This bottom plate of a 580 kg transport vehicle, 150 a year, lies 25 mm above a workshop floor, inside covers measuring 1,397 × 817 within; from its centre, x forward, it joins two upright plates with outer faces at y ±240 and two cross channels at x ±430 to ±645. Castor wheels at x ±590, y ±280 sweep 150 mm circles through it, and a drive unit enters each side from below: a 160 × 50 wheel at x 0, y ±320, which must also come off sideways, a motor 80 wide reaching in to y ±65, a 60 mm spring at x 130, y ±237, and a 10 mm arm at y ±280 running to x 349, with a 25 mm tube outside it from x 100 to 280 and a 36 mm boss at x 250, from y ±242 to ±322. Two 14 kg batteries are held by M5 screws at x −278 and −138, y ±358. The boss turns on a pin in a bracket that stands on the plate from y ±325.5 outward. The covers' bottom flanges lie on the plate's rim, where 18 M4 screws, 11 mm in from its edge, keep them in place. Seven more M4 screws hold two cameras at x ±657, y 0, a fuse at x −372, y −320 and an earthing strap at x −370, y 330; four M3 screws hold a loudspeaker at x 392, y −335, which sounds through the plate.

Nearly a third of this plate is openings, so I laser-cut it from 4 mm S235, which welds to its neighbours and gives an M5 screw five pitches of thread. At 1,390 × 810 it stays 3.5 mm inside the covers.

The castors get 160 mm holes, 5 mm clear of their sweep. Each wheel bay is 180 long and runs out through the plate's edge, so the wheel can leave sideways. The motor openings leave only a 116 mm strip between them at x 0, so the upright plates must carry the lengthwise bending there. The arm's slot is 22 wide, 6 mm clear on each side, and widens for spring, tube and boss.

Two 185 × 340 windows under the cross channels save 3.9 kg. The screw holes are drilled, and tapped in a jig after welding, so heat can't shift them. The plate is powder coated with the whole frame.

CAD program (CadQuery, mm):

```python
"""The vehicle's bottom plate. x and y start at its centre; z = 0 is the workshop floor, 25 below its underside."""

import cadquery as cq

LENGTH = 1400
WIDTH = 820
CORNER = 90
NOSE, FLANK = LENGTH / 2, WIDTH / 2
GAP_X = 260
BUMPER_X = 440
CLEARANCE, FLOOR, WEB, PAD = 25, 4, 6, 10  # ground clearance and plate thicknesses
WEB_Y = 234
BRIDGE_X = (430, 645)
CASTOR_AT = (590, 280)
WHEEL_D = 160
ARM_Y = 275
PIVOT_X = 250
BUSH_FLANGE = 1.5
BOSS_L = 80
END_PLAY, PIVOT_SHIM = 0.25, 2  # the shim is picked from 0.5 to 3.5 to suit the welded fork
BOSS_Y = WEB_Y + WEB + END_PLAY + BUSH_FLANGE
LUG_Y = BOSS_Y + BOSS_L + BUSH_FLANGE + PIVOT_SHIM + END_PLAY
ARM_MID, ARM_WAY, CASTOR_WAY = ARM_Y + PAD / 2, 22, 160  # an arm's middle plane; the openings for it and for a castor
ARM_BOX, ARM_BOX_X = (25, 50, 3, 4), (100, 280)  # a tube boxes the arm against side loads: width, height, wall, corner
SPRING_X = 130
SPRING_Y = WEB_Y + WEB / 2
SPRING_WAY = 76
JACK_X = 335
PACK = (180, 340, 190)
PACK_AT = (-208, 172)
PACK_FOOT = (140, 16)
SKIRT_SCREW = 16
SKIRT_TONGUE = 25
END_KEEPERS = (-190, -80, 80, 190)
SIDE_KEEPERS = (-385, -105, 150)
CAMERA_FOOT = 657
FOOT_Y = 22
SPEAKER_AT, SPEAKER_PITCH = (392, -335), 53
FUSE_AT, FUSE_EARS = (-372, -320), (96, 0)  # on the floor behind the right skirt


def level(z):
    """Sketch plane in x and y."""
    return cq.Workplane("XY", origin=(0, 0, z))


def grid(at, pitch):
    """Points at the corners of a rectangle, or at the ends of a line if one pitch is 0."""
    return sorted({(at[0] + i * pitch[0] / 2, at[1] + j * pitch[1] / 2) for i in (-1, 1) for j in (-1, 1)})


def skirt_screws(x0):
    """The two screws in the tongues of an end skirt that begins at x0."""
    return [(x0 - SKIRT_TONGUE + 10, s * (FLANK - SKIRT_SCREW)) for s in (-1, 1)]


SKIRT_SCREWS = skirt_screws(GAP_X) + [(-x, y) for x, y in skirt_screws(BUMPER_X)]
KEEPERS = [(s * (NOSE - SKIRT_SCREW), y) for s in (-1, 1) for y in END_KEEPERS] + [(x, s * (FLANK - SKIRT_SCREW)) for s in (-1, 1) for x in SIDE_KEEPERS]
CASTORS = grid((0, 0), (2 * CASTOR_AT[0], 2 * CASTOR_AT[1]))
PACK_SCREWS = grid((PACK_AT[0], 0), (PACK_FOOT[0], 2 * (PACK_AT[1] + PACK_FOOT[1]) + PACK[1]))
SPEAKER_SCREWS = grid(SPEAKER_AT, (SPEAKER_PITCH, SPEAKER_PITCH))
EARTH_AT = (-370, 330)

web, bay, spine, near, far = WEB_Y + WEB, WHEEL_D / 2 + 10, 58, ARM_MID - ARM_WAY / 2, ARM_MID + ARM_WAY / 2
half, boss, tail, box = SPRING_WAY / 2, ARM_BOX_X[1] + 5 - PIVOT_X, JACK_X + 20, far + ARM_BOX[0]
spring = [(SPRING_X - half, web), (SPRING_X - half, SPRING_Y - half), (SPRING_X + half, SPRING_Y - half), (SPRING_X + half, web)]
arm = [(PIVOT_X + boss, web), (PIVOT_X + boss, near), (tail, near), (tail, far), (PIVOT_X + boss, far), (PIVOT_X + boss, LUG_Y), (PIVOT_X - boss, LUG_Y), (PIVOT_X - boss, box)]
room = [(52, spine), (52, web), *spring, *arm, (bay, box), (bay, FLANK), (-bay, FLANK), (-bay, web), (-52, web), (-52, spine)]  # for a drive unit; its wheel comes off sideways

floor = level(CLEARANCE).rect(LENGTH - 10, WIDTH - 10).extrude(FLOOR).edges("|Z").fillet(CORNER - 5)

opening = level(CLEARANCE).polyline(room).close().extrude(FLOOR).edges("|Z").fillet(3)
floor = floor.cut(opening).cut(opening.mirror("XZ"))

floor = floor.cut(level(CLEARANCE).pushPoints(CASTORS).circle(CASTOR_WAY / 2).extrude(FLOOR))

windows = (  # windows under the bridges
    level(CLEARANCE)
    .pushPoints(grid((0, 0), (sum(BRIDGE_X), 0)))
    .rect(BRIDGE_X[1] - BRIDGE_X[0] - 30, 340)
    .extrude(FLOOR)
    .edges("|Z")
    .fillet(20)
)
floor = floor.cut(windows)

grille = level(CLEARANCE).center(*SPEAKER_AT).rarray(11, 1, 4, 1).slot2D(38, 6, 90).extrude(FLOOR)
floor = floor.cut(grille)

taps = SKIRT_SCREWS + KEEPERS + grid((0, 0), (2 * CAMERA_FOOT, 2 * FOOT_Y)) + grid(FUSE_AT, FUSE_EARS) + [EARTH_AT]
for d, spots in ((3, SPEAKER_SCREWS), (4, taps), (5, PACK_SCREWS)):
    floor = floor.cut(level(CLEARANCE).pushPoints(spots).circle(d / 2).extrude(FLOOR))

result = floor
```
